This is the servo's backbone, with gears above and motor, sensor and board below. Datum: middle of the base, z up, output towards +y. The body is 12×23 mm. A cup meets it at z 8.4 and a cover at z 19.4, both with 0.7 walls; four M1.2 screws pass at x ±5, y ±10.5. On the centreline:
- y 5.5: bearing 8×3, top z 16.9; 8 mm sensor, top z 13.1, its M1.4 screws at x ±3.1, y 0.7, z 11.5; 10.32 wheel from z 18.9.
- y −0.95: 2.6×0.95 bush, flange on z 16.9; 8.15 wheel.
- y −6.45: 2×1.3 bush, flange on z 20; 8.45 wheel from z 17.9, hollow 4.6 inside.
- y −5.675: 10 mm motor, face z 15.9, nose 3.5×0.5, M1.4 screws 7 apart, 1.88 pinion up to z 18.05.

Board: 9.6 wide, y −1.8 to 10.3, z 7.6 to 8.4. Stall loads: bearing 196 N, first bush 160 N. Yearly: 5,000.

The part must hold four gear axes in line and carry bearing loads in thin sections, so I mill it from 6061-T6. The three gear-shaft seats are all cut from above in one set-up, which keeps their centres true.

A 1.0 mm deck separates gears from motor. Wells sunk around the low wheels leave 0.7 mm of side wall at the largest, 10.6 mm across. The second gear's bush would collide with the motor pinion if it sat in the deck, so a 4.2 mm post rises to z 20 and carries it above the pinion. The post fits inside the hollow wheel, and is open on one side where the pinion meshes.

From below, a 3.52 mm seat centres the motor by its nose, while the 10.1 mm room leaves the can free. The bearing seat is 8.01 mm, a sliding fit, with a shoulder under the outer ring only. Lips 0.6 mm high locate the cover. The lower lips locate the cup outside and the board inside.

CAD program (FreeCAD, mm):

```python
"""Middle case."""

import math

import FreeCAD as App
import Part
from FreeCAD import Vector

WIDTH = 12
LENGTH = 23
CORNER_R = 0.8
LOWER_SEAM, UPPER_SEAM = 8.4, 19.4
EDGE_BREAK = 0.1
SCREW_PITCH = (10, 21)
CASE_CLEAR_D = 1.3
SMALL_THREAD = 1.4
SMALL_PITCH = 0.3
SMALL_CLEAR_D, SMALL_BORE_D, SMALL_TAP_DEPTH, SMALL_DRILL_DEPTH = 1.5, 2.1, 2.4, 3.3
DRILL_POINT = 140


class Teeth:
    def __init__(self, module, angle, count, shift, addendum, dedendum, thinning):
        self.module, self.angle, self.count, self.shift = module, angle, count, shift
        self.addendum, self.dedendum, self.thinning = addendum, dedendum, thinning


class Stage:
    def __init__(self, pinion, wheel):
        self.pinion, self.wheel = pinion, wheel


def spur_stage(module, angle, counts, shifts, addenda, dedendum, thinning):
    return Stage(*(Teeth(module, angle, *own, dedendum, thinning) for own in zip(counts, shifts, addenda)))


def centres(stage):
    return stage.pinion.module * (stage.pinion.count + stage.wheel.count) / 2


STAGE_1 = spur_stage(0.15, 20, (10, 53), (0.3, -0.35), (0.95, 1), 1.4, 0.02)
STAGE_3 = spur_stage(0.2, 25, (10, 45), (0.3, -0.3), (0.85, 1), 1.25, 0.02)
STAGE_4 = spur_stage(0.3, 25, (10, 33), (0.3, -0.3), (0.9, 1), 1.25, 0.01)
OUTPUT_Y = 5.5
MIDDLE_Y = OUTPUT_Y - centres(STAGE_4)  # axis of the first and third gear
END_Y = MIDDLE_Y - centres(STAGE_3)  # axis of the second gear
MOTOR_Y = MIDDLE_Y - centres(STAGE_1)
WALL, ROOM_R = 0.7, 3.5  # of cover and cup
LIP_H, LIP_PLAY, LIP_GAP = 0.6, 0.02, 6  # locating lips of the middle case
LEAD_IN, SMALL_LEAD_IN = 0.3, 0.15  # the small one at the sensor's seat
WELL_Z = 16.9
DECK_Z = 15.9
OUTPUT_WELL_D, FIRST_WELL_D, SECOND_WELL_D = 10.6, 8.3, 8.7
BRIDGE_D, BRIDGE_Z = 4.2, UPPER_SEAM + LIP_H  # carries the second gear over the motor pinion
PINION_ROOM_D, PINION_ROOM_Z = 2.3, 18.2
BAY_WALL, BAY_Z = 1.6, 11.5  # room for the sensor and the board's parts


class Bush:
    def __init__(self, bore, seat, flange, shank):
        self.bore, self.seat, self.flange, self.shank = bore, seat, flange, shank


LOWER_BUSH = Bush(1.8, 2.6, 3.2, 0.95)
END_BUSH = Bush(1.2, 2, 2.4, 1.3)
REAM_ROOM = 0.7
LOWER_BEARING = (3, 8, 3)
SHOULDER_W = 0.4
RELIEF_H = 0.1
SEAT_PLAY = 0.01
LOWER_SEAT_D = LOWER_BEARING[1] + SEAT_PLAY
MOTOR_D = 10
MOTOR_SCREW_PITCH = 7
MOTOR_SCREW_Z = 16.7
MOTOR_NOSE_D = 3.5
MOTOR_NOSE_H = 0.5
MOTOR_ROOM_D, NOSE_SEAT_D = MOTOR_D + 0.1, MOTOR_NOSE_D + 0.02  # the nose centres the motor
NOSE_SEAT_Z = DECK_Z + MOTOR_NOSE_H + RELIEF_H
SENSOR_D = 8
SENSOR_Z = 13.1
SENSOR_SEAT_D, SENSOR_SEAT_Z = SENSOR_D + 0.1, SENSOR_Z + 0.2  # its two ears bear on the case
SENSOR_SCREWS = [(-3.1, 0.7), (3.1, 0.7)]
BOARD_W = 9.6
BOARD_Y = (-1.8, 10.3)
BOARD_R = (1, 3)
BOARD_T = 0.8
BOARD_Z, BOARD_PLAY = LOWER_SEAM - BOARD_T, 0.05  # it lies in a rebate of the lower lips
SCREW_PLACES = [(sx * SCREW_PITCH[0] / 2, sy * SCREW_PITCH[1] / 2) for sx, sy in ((-1, -1), (1, -1), (1, 1), (-1, 1))]
MOTOR_SCREWS = [(side * MOTOR_SCREW_PITCH / 2, MOTOR_Y) for side in (-1, 1)]


def turned(points):
    """A solid of revolution about z from its (radius, z) corners."""
    corners = [Vector(r, 0, z) for r, z in points]
    profile = Part.Face(Part.makePolygon(corners + corners[:1]))
    return profile.revolve(Vector(0, 0, 0), Vector(0, 0, 1), 360)


def point_h(d):
    return d / 2 / math.tan(math.radians(DRILL_POINT / 2))


def tapped_hole(thread, pitch, tap_depth, drill_depth):
    """A blind tapped hole that runs up from z = 0."""
    core_d = thread - pitch
    return turned([(0, 0), (thread / 2, 0), (thread / 2, tap_depth), (core_d / 2, tap_depth), (core_d / 2, drill_depth), (0, drill_depth + point_h(core_d))])


def seat(d, depth, lead_in):
    """A flat-bottomed bore from z = 0 with a chamfered mouth; it runs down if depth is negative."""
    return turned([(0, 0), (d / 2 + lead_in, 0), (d / 2, math.copysign(lead_in, depth)), (d / 2, depth), (0, depth)])


def rounded_outline(width, near, far, near_r, far_r):
    """A rectangle from y = near to y = far with rounded corners, centred in x."""
    x = width / 2
    corners = (
        (x - far_r, far - far_r, far_r, 0),
        (far_r - x, far - far_r, far_r, 90),
        (near_r - x, near + near_r, near_r, 180),
        (x - near_r, near + near_r, near_r, 270),
    )
    arcs = [Part.makeCircle(r, Vector(cx, cy, 0), Vector(0, 0, 1), start, start + 90) for cx, cy, r, start in corners]
    edges = []
    for arc, following in zip(arcs, arcs[1:] + arcs[:1]):
        edges += [arc, Part.makeLine(arc.Vertexes[-1].Point, following.Vertexes[0].Point)]
    return Part.Face(Part.Wire(edges))


def prism(outline, z, height):
    return outline.translated(Vector(0, 0, z)).extrude(Vector(0, 0, height))


def room_r(wall):
    """The corners of all rooms in the case share their centres."""
    return ROOM_R + WALL - wall


def room_outline(wall, near=None, far=None):
    """A room inside walls of that thickness; near and far shorten it."""
    near, far = near or wall - LENGTH / 2, far or LENGTH / 2 - wall
    return rounded_outline(WIDTH - 2 * wall, near, far, room_r(wall), room_r(wall))


def board_outline(play=0):
    return rounded_outline(BOARD_W + 2 * play, BOARD_Y[0] - play, BOARD_Y[1] + play, BOARD_R[0] + play, BOARD_R[1] + play)


case = prism(rounded_outline(WIDTH, -LENGTH / 2, LENGTH / 2, CORNER_R, CORNER_R), LOWER_SEAM, UPPER_SEAM - LOWER_SEAM)
case = case.makeChamfer(EDGE_BREAK, [e for e in case.Edges if abs(e.CenterOfMass.z - LOWER_SEAM) < 1e-6])

# The upper lips locate the cover
upper_lips = prism(room_outline(WALL + LIP_PLAY), UPPER_SEAM, LIP_H).cut([
    Part.makeBox(LIP_GAP, LENGTH, LIP_H, Vector(-LIP_GAP / 2, -LENGTH / 2, UPPER_SEAM)),
    Part.makeBox(WIDTH, LIP_GAP, LIP_H, Vector(-WIDTH / 2, OUTPUT_Y - LIP_GAP / 2, UPPER_SEAM)),
])
case = case.fuse(upper_lips).removeSplitter()

# The lower lips locate the cup outside and the board inside
lower_lips = prism(room_outline(WALL + LIP_PLAY), BOARD_Z, BOARD_T).cut([
    prism(board_outline(BOARD_PLAY), BOARD_Z, BOARD_T),
    Part.makeBox(LIP_GAP, LENGTH, BOARD_T, Vector(-LIP_GAP / 2, -LENGTH, BOARD_Z)),
    Part.makeBox(WIDTH, LIP_GAP, BOARD_T, Vector(-WIDTH / 2, MOTOR_Y - LIP_GAP / 2, BOARD_Z)),
])
case = case.fuse(lower_lips).removeSplitter()

# Wells of the three low wheels; the bridge stands in the second
well_h = BRIDGE_Z - WELL_Z
second_well = Part.makeCylinder(SECOND_WELL_D / 2, well_h, Vector(0, END_Y, WELL_Z))
second_well = second_well.cut(Part.makeCylinder(BRIDGE_D / 2, well_h, Vector(0, END_Y, WELL_Z)))
case = case.cut(second_well)
case = case.cut(Part.makeCylinder(OUTPUT_WELL_D / 2, well_h, Vector(0, OUTPUT_Y, WELL_Z)))
case = case.fuse(Part.makeCylinder(BRIDGE_D / 2, LIP_H, Vector(0, END_Y, UPPER_SEAM))).removeSplitter()
case = case.cut(Part.makeCylinder(FIRST_WELL_D / 2, well_h, Vector(0, MIDDLE_Y, WELL_Z)))

# Seats of the lower bearing and the bushes
case = case.cut(seat(LOWER_SEAT_D, -LOWER_BEARING[2], LEAD_IN).translated(Vector(0, OUTPUT_Y, WELL_Z)))
case = case.cut(Part.makeCylinder(LOWER_SEAT_D / 2 - SHOULDER_W, WELL_Z - SENSOR_SEAT_Z, Vector(0, OUTPUT_Y, SENSOR_SEAT_Z)))
for y, z, bush in ((MIDDLE_Y, WELL_Z, LOWER_BUSH), (END_Y, BRIDGE_Z, END_BUSH)):
    case = case.cut(seat(bush.seat, -bush.shank - REAM_ROOM, EDGE_BREAK).translated(Vector(0, y, z)))

# Bay, motor room and sensor seat, from below
case = case.cut(prism(room_outline(BAY_WALL, near=MOTOR_Y - room_r(BAY_WALL)), BOARD_Z, BAY_Z - BOARD_Z))
case = case.cut(seat(MOTOR_ROOM_D, DECK_Z - BOARD_Z, LEAD_IN).translated(Vector(0, MOTOR_Y, BOARD_Z)))
case = case.cut(seat(NOSE_SEAT_D, NOSE_SEAT_Z - DECK_Z, EDGE_BREAK).translated(Vector(0, MOTOR_Y, DECK_Z)))
case = case.cut(Part.makeCylinder(PINION_ROOM_D / 2, PINION_ROOM_Z - DECK_Z, Vector(0, MOTOR_Y, DECK_Z)))
case = case.cut(seat(SENSOR_SEAT_D, SENSOR_SEAT_Z - BAY_Z, SMALL_LEAD_IN).translated(Vector(0, OUTPUT_Y, BAY_Z)))

# Screw holes
for x, y in SENSOR_SCREWS:
    case = case.cut(tapped_hole(SMALL_THREAD, SMALL_PITCH, SMALL_TAP_DEPTH, SMALL_DRILL_DEPTH).translated(Vector(x, y, BAY_Z)))
for x, y in MOTOR_SCREWS:
    case = case.cut(Part.makeCylinder(SMALL_BORE_D / 2, BRIDGE_Z - MOTOR_SCREW_Z, Vector(x, y, MOTOR_SCREW_Z)))
    case = case.cut(Part.makeCylinder(SMALL_CLEAR_D / 2, MOTOR_SCREW_Z - DECK_Z, Vector(x, y, DECK_Z)))
for x, y in SCREW_PLACES:
    case = case.cut(Part.makeCylinder(CASE_CLEAR_D / 2, UPPER_SEAM - LOWER_SEAM, Vector(x, y, LOWER_SEAM)))

result = case.removeSplitter()
Part.show(result)
```
